When our drone is packed for transport, one folded arm must latch onto its neighbour. Design the latch that sits on the neighbour's tube.

The tube is 30 mm in diameter. Measure x along its axis from the fork's centre; the tube is bare from x = 116 mm outward, and the piece can be slid on from the far end. The other arm ends in a round peg, 12 mm in diameter and 16 mm long. When stowed, the point on the peg's axis 7 mm from its tip lies at x = 146 mm, 46.1 mm to the side of the tube's axis and level with it. The peg's tip points back toward the fork and leans 11° toward the tube. It arrives sideways, in the level plane, from the side away from the tube.

Hold it against about 15 N, the 2 kg arm's pull on a rough road, yet release it by hand. It lives outdoors. We build 600 a year.

The latch has to flex at every stowing, and its jaws stand at an odd angle to its band. Powder-printed PA12 suits both: it is tough, and 600 a year need no mould.

A band 18 mm long with a 1.6 mm wall goes round the tube. Its 30.3 mm bore leaves room for glue. Two level webs, each 1.6 mm thick and within 6 mm of height, carry the jaws out to the peg. Being flat in the plane of the peg's motion, they are stiff in the direction in which it pushes.

The jaws are a 14 mm long sleeve of 12 mm bore and 1.6 mm wall, turned 11° to match the peg. They open away from the tube, where the peg comes from. The mouth is 10 mm wide, so each jaw must give 1 mm to let the 12 mm peg through, and its flared edges guide the peg in. I estimate a holding force of 17 N, to be tested on prints.

The model, in build123d:

```python
"""Arm clip."""

from math import cos, radians, sin, sqrt, tan
from build123d import *

WHEELBASE = 2200
FORK_ANGLE = 42  # each arm from its root's diagonal
ARM_L = WHEELBASE / 2 * sin(radians(22.5)) / sin(radians(FORK_ANGLE))  # fork centre to rotor
FORK_R = WHEELBASE / 2 * cos(radians(22.5)) - ARM_L * cos(radians(FORK_ANGLE))  # hub centre to fork centre
PIN_AT = (48, 13.5)
TUBE_D = 30
FOLD = {-1: 106, 1: 91}
PEG_D = 12
PEG_L = 16
CLIP_WALL, CLIP_L, CLIP_MOUTH, CLIP_STEM, CLIP_BAND, CLIP_FIT = 1.6, 14, 10, 6, 18, 0.3
POD_OUT = 56
UP, DOWN = (Align.CENTER, Align.CENTER, Align.MIN), (Align.CENTER, Align.CENTER, Align.MAX)
CENTRE = [(0, 0)]


def outline(points, plane=Plane.XY):
    """A face through (x, y) or (x, y, corner radius)."""
    face = Face(Wire.make_polygon([p[:2] for p in points]))
    for x, y, r in (p for p in points if len(p) > 2):
        face = face.fillet_2d(r, [face.vertices().sort_by_distance((x, y, 0))[0]])
    return plane * face


def both_sides(half):
    """An outline from its half at +y."""
    return half + [(p[0], -p[1], *p[2:]) for p in reversed(half) if p[1]]


def raise_up(face, height, z=0, mode=Mode.ADD):
    extrude(Pos(0, 0, z) * face, height, dir=(0, 0, 1), mode=mode)


def bosses(plane, points, d, height):
    with Locations(plane), Locations(*points):
        Cylinder(d / 2, height, align=UP)


def holes(plane, points, d, depth, tip=0):
    """Holes down from the plane; tip: the angle of the drill's point."""
    with Locations(plane), Locations(*points):
        Cylinder(d / 2, depth, align=DOWN, mode=Mode.SUBTRACT)
    if tip:
        with Locations(plane.offset(-depth)), Locations(*points):
            Cone(0, d / 2, d / 2 / tan(radians(tip / 2)), align=DOWN, mode=Mode.SUBTRACT)


def folded_arm(side):
    """A stowed arm, seen from its own root."""
    pin = Pos(PIN_AT[0], side * PIN_AT[1])
    return Pos(FORK_R, 0) * Rot(0, 0, side * FORK_ANGLE) * pin * Rot(0, 0, side * FOLD[side]) * pin.inverse()


PEG_X = ARM_L + POD_OUT + PEG_L - CLIP_L / 2
ARM_PEG = folded_arm(-1).inverse() * Rot(0, 0, -90) * folded_arm(1) * Pos(PEG_X, 0)  # seen from the arm that takes it
peg = ARM_PEG
side = 1
section = lambda grow: Face(Wire.make_circle((TUBE_D + grow) / 2))

r, half = PEG_D / 2, CLIP_MOUTH / 2
back = sorted(tuple((peg * Pos(s * CLIP_L / 2, side * r)).position)[:2] for s in (-1, 1))
middle, jaws = (back[0][0] + back[1][0]) / 2, Plane(peg * Location(Plane.YZ))
mouth = [(0, half), (-side * sqrt(r * r - half * half), half), (-side * PEG_D, PEG_D * 0.8)]
with BuildPart() as clip:
    extrude(Plane.YZ.offset(middle) * section(CLIP_FIT + 2 * CLIP_WALL), CLIP_BAND / 2, both=True)
    for z in (-CLIP_STEM / 2, CLIP_STEM / 2 - CLIP_WALL):
        raise_up(outline([(middle - CLIP_BAND / 2, 0), (middle + CLIP_BAND / 2, 0), *back[::-1]]), CLIP_WALL, z)
    bosses(jaws.offset(-CLIP_L / 2), CENTRE, PEG_D + 2 * CLIP_WALL, CLIP_L)
    holes(jaws.offset(CLIP_L), CENTRE, PEG_D, 2 * CLIP_L)
    extrude(outline(both_sides(mouth), jaws), CLIP_L / 2 + 1, both=True, mode=Mode.SUBTRACT)
    extrude(Plane.YZ.offset(middle) * section(CLIP_FIT), CLIP_BAND, both=True, mode=Mode.SUBTRACT)

result = clip.part
```
